Seven places in an orbital shaker need the same small keeper, which holds ball bearings in their open seats.

- It lies on a flat face, flush with the bearing.
- Bearings are 16 or 19 mm outside. It may press on the outer ring only: inner rings reach 11.5 mm across and turn at 1,400 rpm.
- A shaft shoulder of 10.4 mm and an end washer of 10 mm pass through it.
- Two M3 threads lie 13 mm either side of the bearing's axis.
- Push from the bearing: up to 35 N along the axis.
- At one place a rotating weight passes 4.1 mm from the face, and the screw heads take 1.65 mm of that.

Yearly need: 14,000.

At 14,000 a year a flat part earns a small compound die, which pierces and blanks it in one stroke. Galvanised sheet needs no later coating, and tumbling takes off the burr.

The hole is 14 mm: 1.25 mm clear of the largest inner ring all round, yet well inside both outer rings. A 21 mm disc covers the 19 mm bearing, so one part serves both sizes. Two ears with 3.4 mm holes, 26 mm apart, take the screws, and 3 mm fillets join ears and disc.

Sheet of 1.52 mm leaves about 1 mm between screw heads and the passing weight. Taken as a beam on its two screws, 35 x 26 / 4 = 228 N mm acts on the 7 mm of metal beside the hole. That is 228 / (7 x 1.52² / 6) = 85 MPa, which this steel carries without yielding.

The model, in OpenSCAD:

```openscad
// Retainer.

$fn = 96;

LIP_D = 14;
SHEET_T = 1.52;
RETAINER_SPAN = 26;

eps = 0.01;

module at_ends(span) {
    for (s = [-1, 1])
        translate([s * span / 2, 0])
            children();
}

module outline() {
    // rounds the inner corners where the ears meet the disc
    offset(r = -3)
        offset(delta = 3)
            union() {
                circle(r = 10.5);
                hull()
                    at_ends(RETAINER_SPAN)
                        circle(d = 8);
            }
}

difference() {
    linear_extrude(height = SHEET_T)
        outline();

    translate([0, 0, -eps])
        linear_extrude(height = SHEET_T + 2 * eps) {
            circle(d = LIP_D);
            at_ends(RETAINER_SPAN)
                circle(r = 1.7);
        }
}
```
